The right wall of an electrical cabinet is also the wall by which it hangs on a machine's base. Datum: the cabinet's lower right front corner, y back, z up. Front frame and back panel leave y 3 to 574 for this wall. Their outline rises to z 862, steps 185 mm to the left and goes on up to 1,255, where the top sheet closes it; the floor sheet is 1.9 mm thick.

Four M12 bolts pass at y 356 and 536, z 95 and 515, through bars fixed inside. Nine cables, six of 11 mm and three of 7 mm, pass through a 63 mm grommet with a 55 mm bore at y 446, z 305. A valve bracket is held by M6 screws at y 491 and 519, z 838, with no access for nuts. Cabinet and contents weigh about 100 kg, centred 300 mm from the wall. It must keep out coolant mist and grit. 120 a year.

I bend lower wall, step and upper wall from one sheet. That leaves two smooth bends where seams could leak, and only the edges to weld to frame, back, top and floor. The material is DC01 steel, laser-cut, bent, welded and powder-coated.

The weight pulls on the upper bolts: 1,000 N x 300 mm over 420 mm of height is about 700 N, or 350 N a bolt. The bars spread this, but the wall is squeezed between them and the spacers on the base, so I make it 3.04 mm thick. That also gives the valve bracket's M6 threads three turns in the sheet itself, so no nuts are needed.

The bolt holes are 14 mm, to allow for errors between a welded cabinet and a cast base. The cable hole is cut to 63 mm for the grommet. That alone would not keep out mist and grit: the cables fill less than a third of the grommet's 55 mm bore. So once they are in, the rest is packed from inside the cabinet with sealing compound that withstands coolant, between the cables too. The grommet is only 7 mm deep, so the compound is built up round them on the inside, to about 20 mm in all. I choose a kind that stays soft, so that a cable can still be changed; the hole is then packed again. The inside bend radius equals the sheet's thickness.

The part in CadQuery (millimetres):

```python
"""Cabinet side."""

import cadquery as cq

CLEAR = {4: 4.5, 5: 5.5, 6: 6.6, 8: 9, 10: 11, 12: 13.5, 16: 17.5}  # clearance holes for M4 to M16 screws
SHEET = 1.9
THICK = 3.04
CAB_D = 576
CAB_H = 1255
STEP_W = 185
STEP_H = 862
CAB_AT = (-20, -216, 165)
CAB_BOLT_Y = (140, 320)
CAB_BOLT_Z = (260, 680)
DUCT_D = 63  # for a grommet, packed with sealing compound round the cables

CAB_SCREWS = [(y - CAB_AT[1], z - CAB_AT[2]) for y in CAB_BOLT_Y for z in CAB_BOLT_Z]
CAB_DUCT = (230 - CAB_AT[1], 470 - CAB_AT[2])
BLOCK_SCREWS = [(505 - 14, 838), (505 + 14, 838)]


def holes(places, d):
    """Cutters through the upright wall at x = 0."""
    return cq.Workplane("YZ").pushPoints(places).circle(d / 2).extrude(2 * THICK, both=True)


# Bent sheet, extruded from the back towards the front
side = (
    cq.Workplane("XZ", origin=(0, CAB_D - SHEET, 0))
    .polyline([
        (0, SHEET),
        (0, STEP_H),
        (-STEP_W, STEP_H),
        (-STEP_W, CAB_H - SHEET),
        (-STEP_W - THICK, CAB_H - SHEET),
        (-STEP_W - THICK, STEP_H - THICK),
        (-THICK, STEP_H - THICK),
        (-THICK, SHEET),
    ])
    .close()
    .extrude(CAB_D - SHEET - THICK)
)

# Bends: inner radius THICK, outer radius 2 * THICK
for x, z, radius in [
    (0, STEP_H, 2 * THICK),
    (-THICK, STEP_H - THICK, THICK),
    (-STEP_W, STEP_H, THICK),
    (-STEP_W - THICK, STEP_H - THICK, 2 * THICK),
]:
    corner = cq.selectors.NearestToPointSelector((x, (CAB_D - SHEET + THICK) / 2, z))
    side = side.edges("|Y").edges(corner).fillet(radius)

side = (
    side.cut(holes(CAB_SCREWS, CLEAR[12] + 0.5))
    .cut(holes([CAB_DUCT], DUCT_D))
    .cut(holes(BLOCK_SCREWS, 6))
)

result = side
```
